Close the robot's hip so that no finger gets in. Two pieces a robot, one from the front and one from behind; 120 a year, and we'd like one drawing for both. There is no money for moulds.

Datum is the hip axis. Inside are two upright cheeks, discs of 71 mm radius with a straight top, 84 mm wide, that ends 95 mm above the axis. Their outer faces lie 70 mm either side of the middle. Each has M3 threads in that face, 82 mm above the axis and 22 mm ahead of and behind it. The thigh's plates turn 86 mm either side of the middle, with ends of 74 mm radius; the joint's hubs, up to 110 mm across, pass out to them. Above, the chest turns 90° each way about an upright axis through the middle, with its lower edge 97 mm over the hip axis. In front and behind, that edge rises to 100 mm and reaches only 75 mm from the upright axis. The cover only has to take knocks, and must come off with the leg assembled.

The hip is a lying barrel with an upright neck, so the cover follows it: 75 mm radius and 166 mm wide, with a rounded neck of 146 × 156 mm that stops 96 mm up, 1 mm under the chest. The wall is 2.5 mm. That leaves 1.5 mm round the cheeks and 3 mm to each thigh plate.

A neck with an open top doesn't keep fingers out when the chest turns. Its inner corners lie 92 mm from the upright axis and the chest's edge only 75 mm, so at about 48° two corners stand open by 17 mm, which the chest's flare above its edge narrows to some 13 mm, and the chest shears across them as it turns on. So each half has a 2.5 mm web, level with the neck's top, that closes it from 44 mm off the split out to the wall. The web passes the cheeks' tops by 2 mm, and the slit left beside each cheek is 5.5 mm, too narrow for a finger.

It is split across the middle with a 0.4 mm gap. Both halves have their screws in the same places, so one part serves front and rear.

The screws run sideways into the cheeks. They lie 85 mm from the axis, outside the 74 mm ends of the thigh plates, so a driver gets past with the leg assembled. Short bosses rest on the cheeks, and the heads are sunk. A 112 mm opening in each end clears the hubs.

Sintered PA12 needs no mould and makes wall, neck, web and bosses in one piece.

The model, in OpenSCAD:

```openscad
// Hip cover. One of two equal halves. The hip axis is z, with the robot's middle at z = 0; the neck stands up y, and this half covers -x.

$fn = 96;
eps = 0.01;

CLEAR = 3.4;  // M3, ISO 273, medium
SINK = 6.2;  // M3 counterbore
SKIN = 2.5;  // wall of the printed covers and of the formed chest
SEAM = 0.4;  // gap between two covers
BOSS = 9;  // screw bosses of the covers

D32_OUT = 110;
HIP_X = 56;
HIP_CHEEK = 14;
HIP_SCREW = 22;
WAIST_Z = 90;
WAIST_PLATE = 16;
HIP_COVER_R = 75;
HIP_COVER_HALF = 83;
HIP_NECK = [156, 146, 30];
HIP_NECK_TOP = 96;
HIP_WEB = 44;  // from the split to the edge of the neck's web, which just passes the cheeks

screws = WAIST_Z - WAIST_PLATE / 2;

module rod(d, z0, z1) {
    translate([0, 0, min(z0, z1)])
        cylinder(d = d, h = abs(z1 - z0));
}

module slab(x0, x1, y0, y1, z0, z1) {
    translate([x0, y0, z0])
        cube([x1 - x0, y1 - y0, z1 - z0]);
}

module rounded(long, wide, r) {
    hull()
        for (x = [-1, 1], y = [-1, 1])
            translate([x * (long / 2 - r), y * (wide / 2 - r)])
                circle(r);
}

// section of the neck, inset by a distance, from y0 to y1
module neck(inset, y0, y1) {
    translate([0, y1, 0])
        rotate([90, 0, 0])
            linear_extrude(y1 - y0)
                rounded(HIP_NECK[1] - 2 * inset, HIP_NECK[0] - 2 * inset, HIP_NECK[2] - inset, $fn = 64);
}

// the half of the barrel on -x, with the whole neck
module barrel(wall) {
    r = HIP_COVER_R - wall;
    half = HIP_COVER_HALF - wall;
    round = 9 - wall;
    rotate([0, 0, 90])
        rotate_extrude(angle = 180)
            hull() {
                translate([0, -half])
                    square([r - round, 2 * half]);
                for (s = [1, -1])
                    translate([r - round, s * (half - round)])
                        circle(round, $fn = 32);
            }
    neck(wall, 0, HIP_NECK_TOP + wall);
}

module web() {
    intersection() {
        neck(SKIN / 2, HIP_NECK_TOP - SKIN, HIP_NECK_TOP);
        slab(-2 * HIP_COVER_R, -HIP_WEB, 0, 2 * HIP_COVER_R, -2 * HIP_COVER_HALF, 2 * HIP_COVER_HALF);
    }
}

intersection() {
    difference() {
        union() {
            difference() {
                barrel(0);
                barrel(SKIN);
            }
            // web over the neck's corners, which the chest uncovers as it turns; it reaches into the middle of the wall
            web();
            for (s = [1, -1])
                translate([-HIP_SCREW, screws, 0])
                    rod(BOSS, s * (HIP_X + HIP_CHEEK), s * (HIP_NECK[0] / 2 - 1), $fn = 48);
        }
        for (s = [1, -1])
            translate([-HIP_SCREW, screws, 0]) {
                rod(SINK, s * HIP_COVER_HALF, s * (HIP_X + HIP_CHEEK + 4), $fn = 48);
                rod(CLEAR, s * (HIP_X + HIP_CHEEK + 4 + eps), s * HIP_X, $fn = 48);
            }
        rod(D32_OUT + 2, -HIP_COVER_HALF - 1, HIP_COVER_HALF + 1);
    }
    slab(-2 * HIP_COVER_R, -SEAM / 2, -2 * HIP_COVER_R, HIP_NECK_TOP, -2 * HIP_COVER_HALF, 2 * HIP_COVER_HALF);
}
```
